Seven leads from a motor's rear socket and encoder enter its electronics box through the floor. This piece parts them and guards them from the cast edge.

- Datum: centre of the floor opening; x along its long side, y rearward.
- Opening: 26 x 14, corner radius 3, through a 3.1 floor, narrowing downward by 5° a side. Below the floor 2.8 is free.
- Power leads, 2.2 diameter, up to 700 V: x -6, 2.2 and 9.8, at y -3.
- Signal leads at y 2: 2.8 diameter at x -9.5; 2.2 diameter at x -2.5, 3.5 and 9.5.
- It is fitted last, round leads that are already in place, and must come out from above with only the lid off.
- It must hold without tools or loose fasteners, at about 85 °C.
- 6,000 needed a year.

Fitting from above, after the leads, decides the shape. The front row of holes is slit to the front edge and the rear row to the rear edge, so each lead goes in from its nearer side and the two rows never cross.

Nothing above may hold the piece down, so it snaps in. Its body tapers by 5° with the opening. Below the floor a barb stands out 0.5 past the opening's lower edge, and slopes at 25° so that a thumb can press it through. The barb is 1.5 high and stays within the 2.8 below. On top, a brim 1.5 thick and 1.5 wider all round stops the piece.

Moulded silicone takes the heat. It is also soft enough to strip the barb from a simple mould, and to pull back out for service.

The part in FreeCAD (millimetres):

```python
"""Socket grommet. It snaps into the rear window of the drive box, and comes out with only the lid off.

Drawn in the motor's frame: the centre of the opening is at x -2, y 150, and z = 0 is the top of the floor.
"""

import math
import FreeCAD as App
import Part
from FreeCAD import Vector

WINDOWS = [(0, 117, 20, 12), (-2, 150, 26, 14)]  # motor leads, socket leads: x, y, wide, long
WINDOW_R = 3
LEAD_D = {"phase": 1.6, "power": 2.2, "signal": 2.2, "encoder": 2.8}
GROMMET_BRIM, GROMMET_GRIP, GROMMET_BARB, GROMMET_SLIT = 1.5, 0.2, 0.5, 1
FLOOR_T = 3.1
EARTH_SPOT = (-8, 165)
POWER_END = 126
TERMINAL_PITCH = 7.62
TERMINAL_L = 9.2
TERMINAL_BACK = 1.2
TERMINAL_Y = POWER_END - TERMINAL_L + TERMINAL_BACK
BUS_X = 4


def tan(degrees):
    return math.tan(math.radians(degrees))


def window_outline(window, more=0, z=0):
    """The window's rounded outline at height z, grown by more."""
    x, y, wide, long = window
    radius = WINDOW_R + more
    dx, dy = wide / 2 - WINDOW_R, long / 2 - WINDOW_R
    arcs = []
    for cx, cy, start in ((x + dx, y - dy, -90), (x + dx, y + dy, 0), (x - dx, y + dy, 90), (x - dx, y - dy, 180)):
        angles = [math.radians(start + turn) for turn in (0, 45, 90)]
        arcs.append([Vector(cx + radius * math.cos(a), cy + radius * math.sin(a), z) for a in angles])
    edges = []
    for arc, following in zip(arcs, arcs[1:] + arcs[:1]):
        edges.append(Part.Arc(*arc).toShape())
        edges.append(Part.LineSegment(arc[2], following[0]).toShape())
    return Part.Wire(edges)


def drafted(window, more, z, length, draft):
    """A prism on the window's outline, up from z (or down, if length is negative), that narrows by the draft angle."""
    near = window_outline(window, more, z)
    far = window_outline(window, more - abs(length) * tan(draft), z + length)
    return Part.makeLoft([near, far], True, True)


def terminal_pins(x, ways):
    return [(x + (k - (ways - 1) / 2) * TERMINAL_PITCH, TERMINAL_Y) for k in range(ways)]


FRONT_ROW, REAR_ROW = WINDOWS[1][1] - 3, WINDOWS[1][1] + 2
SOCKET_WAYS = {"PE": (EARTH_SPOT[0], FRONT_ROW, LEAD_D["power"]), **{pole: (x, FRONT_ROW, LEAD_D["power"]) for pole, (x, _) in zip(("DC-", "DC+"), terminal_pins(BUS_X, 2))},
               "encoder": (-11.5, REAR_ROW, LEAD_D["encoder"]), **{name: (x, REAR_ROW, LEAD_D["signal"]) for name, x in (("bus out", -4.5), ("bus in", 1.5), ("24 V", 7.5))}}
window = WINDOWS[1]
ways = SOCKET_WAYS
brim = GROMMET_BRIM
depth = FLOOR_T
draft = 5
barb = GROMMET_BARB

plug = drafted(window, GROMMET_BRIM, 0, brim, 1)
plug = plug.fuse(drafted(window, GROMMET_GRIP, 0, -depth, draft))
plug = plug.fuse(drafted(window, barb - depth * tan(draft), -depth, -GROMMET_BRIM, 25))
plug = plug.removeSplitter()

# each lead's hole, with a slit from it to the outside
reach = brim + depth + GROMMET_BRIM
half = GROMMET_SLIT / 2
cutters = []
for x, y, diameter in ways.values():
    side = 1 if y > window[1] else -1
    radius = diameter / 2
    neck = y + side * math.sqrt(radius ** 2 - half ** 2)
    end = y + side * window[3]
    left, right = Vector(x - half, neck, -reach), Vector(x + half, neck, -reach)
    hole = Part.Arc(left, Vector(x, y - side * radius, -reach), right).toShape()
    slit = Part.makePolygon([right, Vector(x + half, end, -reach), Vector(x - half, end, -reach), left])
    profile = Part.Face(Part.Wire([hole] + slit.Edges))
    cutters.append(profile.extrude(Vector(0, 0, 2 * reach)))

result = plug.cut(cutters).removeSplitter()
Part.show(result)
```
